Motor leads leave a robot's turret through a window in each flank and must not rub on its edge. Design the bracket that guides them; each robot takes two, so 800 a year.

Datum: a point in the plane of the flat flank, over the middle of the window. x runs forward, z outward. Solid flank for fixing lies only behind the window, and can be tapped M6 at x = −82 and x = −100. In front of that the flank falls away into a recess.

The leads are held by two bought P-clips for 15 mm bundles, each with a 2 mm foot and one M6 screw. Their seats are at x = 14, z = 31 and at x = 47, z = 102, both in one plane that rises at 65° to the flank and looks forward. The leads weigh little, but the turret starts and stops hard all day. There is no room for a spanner behind the clips.

Both clip seats lie on one line at 65° to the flank, and that line meets the flank's plane at the datum. One strap with a single bend therefore does the job: a 112 mm foot that bridges the recess, and a 125 mm leg with the clips 34 and 112 mm along it.

With no room behind the clips, nuts are out, so the leg itself is tapped. In 6.35 mm S235 an M6 screw finds about six turns, and the same thickness keeps the overhanging leg stiff when the turret jerks. The strap is 30 mm wide.

It is laser-cut, bent once round a 10 mm inside radius and then tapped in a jig, so the threads are not pulled by the bend. Two 6.6 mm holes in the foot take the M6 screws, and two screws stop it from turning. Paint finishes it.

The part in FreeCAD (millimetres):

```python
"""Lead stay. Its foot lies along -X, and its leg rises from the origin."""

import math
import FreeCAD as App
import Part
from FreeCAD import Vector

CLEAR = {3: 3.4, 4: 4.5, 5: 5.5, 6: 6.6, 8: 9, 10: 11, 12: 13.5, 16: 17.5, 20: 22}
SHEET = 6.35


def polar(r, angle):
    return r * math.cos(math.radians(angle)), r * math.sin(math.radians(angle))


LEAD_STAY, LEAD_STAY_BEND = (112, 125, 30), 65  # foot, leg, width
LEAD_STAY_SCREWS, LEAD_CLIPS = (-100, -82), (34, 112)

BEND = 10

foot, leg, wide = LEAD_STAY
(x, z), (dx, dz) = polar(leg, LEAD_STAY_BEND), polar(SHEET, LEAD_STAY_BEND + 90)


def point(px, pz):
    return Vector(px, -wide / 2, pz)


def bend_points(radius):
    """Start, middle and end of a bend arc, from the foot to the leg."""
    cx = -(BEND + SHEET) * math.tan(math.radians(LEAD_STAY_BEND / 2))
    cz = BEND + SHEET
    points = []
    for angle in (-90, LEAD_STAY_BEND / 2 - 90, LEAD_STAY_BEND - 90):
        px, pz = polar(radius, angle)
        points.append(point(cx + px, cz + pz))
    return points


outer = bend_points(BEND + SHEET)
inner = bend_points(BEND)
foot_bottom, foot_top = point(-foot, 0), point(-foot, SHEET)
leg_outer, leg_inner = point(x, z), point(x + dx, z + dz)

strap = Part.Wire([
    Part.LineSegment(foot_bottom, outer[0]).toShape(),
    Part.Arc(*outer).toShape(),
    Part.LineSegment(outer[2], leg_outer).toShape(),
    Part.LineSegment(leg_outer, leg_inner).toShape(),
    Part.LineSegment(leg_inner, inner[2]).toShape(),
    Part.Arc(inner[2], inner[1], inner[0]).toShape(),
    Part.LineSegment(inner[0], foot_top).toShape(),
    Part.LineSegment(foot_top, foot_bottom).toShape(),
])
stay = Part.Face(strap).extrude(Vector(0, wide, 0))

tools = [
    Part.makeCylinder(CLEAR[6] / 2, SHEET + 1, Vector(along, 0, SHEET), Vector(0, 0, -1))
    for along in LEAD_STAY_SCREWS
]
# M6 threads at their nominal diameter, from the outer face of the leg
for along in LEAD_CLIPS:
    px, pz = polar(along, LEAD_STAY_BEND)
    tools.append(Part.makeCylinder(6 / 2, 9, Vector(px, 0, pz), Vector(dx, 0, dz)))

result = stay.cut(tools)
Part.show(result)
```
